A robot's locker doors must stop when they are open by 105°, before they strike the body.

- Datum: the hinge axis. Angles run from the shut leaf towards the inside.
- The leaf is a pan of 1 mm steel, 17 mm deep and centred on the axis. It starts 12 mm behind the axis, and a stiffener begins 246 mm along it. The part sits under its top flange.
- The hinge pin there is 8 mm thick, and is set by ±2 mm along the leaf. The door's height is set by ±2 mm too.
- A fixed plastic stop, 24 mm in diameter, stands 75 mm from the axis at 17.5°.
- An end wall lies 39.5 mm behind the axis. When the door is shut, the part may pass it only through a slot 8 mm high, 24 to 78 mm inward of the axis.
- A fixed corner post stands before that wall, 19.5 to 39.5 mm behind the axis, and reaches 13 mm inward of the axis.
- Load: 100 N on the leaf, 340 mm from the axis.
- 900 a year, left and right doors alike.

As the door opens, the fixed stop travels round the hinge in the door's own frame. So I make a flat plate with an arc that runs just inside the stop's path, and a hook that catches it at the end. The arc has a radius of 60.5 mm and clears the stop by 2.5 mm. The hook's throat is 14.5 mm in radius, and is set so that the stop touches it at exactly 105°.

The push on the leaf becomes 100 x 340 / 75 = 453 N at the hook. In 3 mm S235 the weakest section of the hook, about 13 mm wide, sees roughly 65 MPa. Three millimetres also pass the 8 mm slot with room for the door's height setting.

The plate is spot welded under the thin top flange, so I let a 14.5 mm wide leg run on to 243 mm. It spreads the load over the flange, stiffens it, and ends just short of the stiffener. An open notch, 13 mm long, leaves the pin its setting. Being flat, the laser-cut plate can be turned over for the other hand.

The model, in FreeCAD:

```python
"""Door quadrant. Spot welded under the door's top flange, which its long leg stiffens; its hook meets the stop when the door is wide open."""

import math
import FreeCAD as App
import Part
from FreeCAD import Vector

DOOR_DEPTH = 17
HEEL = 12
DOOR_SWING = 105
HINGE_NECK = 8
HINGE_SETTING = 2
BUMPER_D = 24
QUADRANT_R, QUADRANT_T, QUADRANT_L, QUADRANT_HOOK, QUADRANT_PLAY = 75, 3, 243, 14, 2.5
BUMPER_OFF = (DOOR_DEPTH + BUMPER_D) / 2
OPEN_STOP_ANGLE = math.degrees(math.asin((BUMPER_OFF + 2) / QUADRANT_R))  # from the shut leaf, about the hinge


def behind_leaf(radius, angle):
    """A point so many degrees round the hinge from the leaf, on its inner side."""
    return App.Rotation(Vector(0, 0, 1), angle).multVec(Vector(0, radius, 0))


def upright_edges(shape):
    return [e for e in shape.Edges if e.BoundBox.ZLength > QUADRANT_T / 2]


edge, back, throat = -DOOR_DEPTH / 2, DOOR_DEPTH / 2 - 2.5, BUMPER_D / 2 + QUADRANT_PLAY
rim, hook = QUADRANT_R - throat, OPEN_STOP_ANGLE + DOOR_SWING - math.degrees(QUADRANT_PLAY / QUADRANT_R)
corner, root = Vector(edge, math.sqrt(rim ** 2 - edge ** 2), 0), behind_leaf(rim, hook)
crook, tip = (behind_leaf(QUADRANT_R, hook) + behind_leaf(throat, hook + angle) for angle in (120, 60))
across = behind_leaf(QUADRANT_HOOK, hook + 100)

outline = Part.makePolygon([
    tip,
    tip + across,
    behind_leaf(rim, hook + 22),
    Vector(edge, 2.5 - HEEL, 0),
    Vector(back, 2.5 - HEEL, 0),
    Vector(back, QUADRANT_L, 0),
    Vector(edge, QUADRANT_L, 0),
    corner,
]).Edges
outline.append(Part.Arc(corner, behind_leaf(rim, hook / 2), root).toShape())
outline.append(Part.Arc(root, crook, tip).toShape())
flat = Part.Face(Part.Wire(outline))
flat.translate(Vector(0, 0, -QUADRANT_T / 2))
quadrant = flat.extrude(Vector(0, 0, QUADRANT_T))

# every corner is rounded but the root of the hook
corners = [e for e in upright_edges(quadrant) if e.CenterOfMass.distanceToPoint(root) > 1]
quadrant = quadrant.makeFillet(2, corners)

# a notch for the hinge pin
notch_w, notch_h = HINGE_NECK + 1 + DOOR_DEPTH / 2, HINGE_NECK + 1 + 2 * HINGE_SETTING
notch = Part.makeBox(notch_w, notch_h, 2 * QUADRANT_T,
                     Vector(DOOR_DEPTH / 4 - notch_w / 2, -notch_h / 2, -QUADRANT_T))
notch = notch.makeFillet(2, upright_edges(notch))

result = quadrant.cut(notch)
Part.show(result)
```
